A key lockbox hangs by this U-shaped shackle from rails up to 25 mm across, outdoors. Heights are from the long leg's foot with the lock shut. The body guides the long leg in a 6.3 mm bore up to 80.5 mm. It takes the short leg, 34 mm away, in a 6.6 mm socket whose mouth is at 82.9 mm. Between the legs a thumb knob stands up to 88 mm. When unlocked, the shackle rises 6 mm, and its short leg must then clear the socket and swing out past the body to let the rail in. Lifted, the shackle can turn right round. The body is 21 mm thick, with the long leg midway. Its side next to that leg is an arc of 147 mm radius, centred 133.5 mm inward of the leg's axis and 35 mm up.

The long leg carries a steel tooth bar, 2 mm thick and 47.2 mm long, with its lower end at 25.5 mm. The bar's back reaches from 0.3 mm past the leg's axis to 2.8 mm on the near side. Locked, a 1 kN pull at the crown goes through the bar's lower end; the short leg holds nothing. We need 100,000 a year.

The pull acts 17 mm off the only leg that holds. A 6 mm round bar sees 17,000/21.2 + 1000/28.3 ≈ 840 MPa; a 5 mm bar would see about 1,440. I use C45, bent, then hardened through and tempered to yield near 1,400 MPa, chromed against the weather and baked.

The bend's radius is 17 mm on the centreline, 2.8 bar diameters. The crown's inside lies 130 mm above the foot, so a 25 mm rail leaves about 17 mm for a thumb over the knob. The short leg ends at 78 mm: 4.9 mm deep in its socket when shut, 1.1 mm clear when lifted.

To let a 25 mm rail in, the lifted shackle must turn half way round. Square to the body, the short leg stands only 34 - 3 - 10.5 = 20.5 mm off its face. Half a turn on, it hangs beyond the body's curved side, and the gap from its chamfered end, 84.4 mm up, is √((133.5 + 31)² + (84.4 - 35)²) - 147 ≈ 24.8 mm. The rail must spring the legs apart by the last 0.2 mm. The square of the height above the short leg's end, summed along the U, is about 165,000 mm³, so the U opens by 165,000/(206,000 x 63.6) ≈ 0.013 mm per newton, and a push of about 20 N does it.

The tooth bar's keyway is milled 2.1 mm wide and 3.3 mm deep, square to the plane of the U, where the metal it removes adds least to the bending strength. A round cutter would leave a round lower end, so a short cross cut squares the face that takes the pull. Both ends are chamfered 0.4 mm.

The model, in CadQuery:

```python
"""Shackle. The long leg lies on the y axis with its foot at y = 16.5; take 16.5 off y for the height above the foot. Its keyway lies across the plane of the U, where a pull bends it least."""

import cadquery as cq

HEIGHT = 91
WALL = 1.8
BAR = 6
SPAN = 34
BEND_Y = 132.5
SHORT_END = 94.5
BAR_CHAMFER = 0.4
LONG_END = 16.5
RESET_IDLE = 0.5
TOOTH_L = 2.2
KEYWAY_W = 2.1
KEYWAY_DEPTH = 3.3
DIALS = 4
PITCH = 9.2
DIAL_Y0 = 39.8
DIAL_Y = [DIAL_Y0 + i * PITCH for i in range(DIALS)]
STACK_Y = (DIAL_Y[0] - PITCH / 2, DIAL_Y[-1] + PITCH / 2)
INDEX_Y = HEIGHT - WALL - TOOTH_L / 2
TOOTH_Y = [STACK_Y[0] + (i + 1) * PITCH + RESET_IDLE + TOOTH_L / 2 for i in range(DIALS)] + [INDEX_Y]
KEYWAY_Y = (TOOTH_Y[0] - 4, INDEX_Y + TOOTH_L / 2 + 0.9)

path = (
    cq.Workplane("XY")
    .moveTo(0, LONG_END)
    .lineTo(0, BEND_Y)
    .threePointArc((-SPAN / 2, BEND_Y + SPAN / 2), (-SPAN, BEND_Y))
    .lineTo(-SPAN, SHORT_END)
)
shackle = (
    cq.Workplane("XZ", origin=(0, LONG_END, 0))
    .circle(BAR / 2)
    .sweep(path)
    .faces("%PLANE")
    .edges()
    .chamfer(BAR_CHAMFER)
)

# a cross cut squares the end that takes the pull
keyway = (
    cq.Workplane("XY", origin=(0, 0, -BAR / 2))
    .moveTo(-KEYWAY_W / 2, KEYWAY_Y[0])
    .lineTo(KEYWAY_W / 2, KEYWAY_Y[0])
    .threePointArc((KEYWAY_W, KEYWAY_Y[0] + KEYWAY_W / 2), (KEYWAY_W / 2, KEYWAY_Y[0] + KEYWAY_W))
    .lineTo(KEYWAY_W / 2, KEYWAY_Y[1] - KEYWAY_W / 2)
    .threePointArc((0, KEYWAY_Y[1]), (-KEYWAY_W / 2, KEYWAY_Y[1] - KEYWAY_W / 2))
    .lineTo(-KEYWAY_W / 2, KEYWAY_Y[0] + KEYWAY_W)
    .threePointArc((-KEYWAY_W, KEYWAY_Y[0] + KEYWAY_W / 2), (-KEYWAY_W / 2, KEYWAY_Y[0]))
    .close()
    .extrude(KEYWAY_DEPTH)
)

result = shackle.cut(keyway)
```
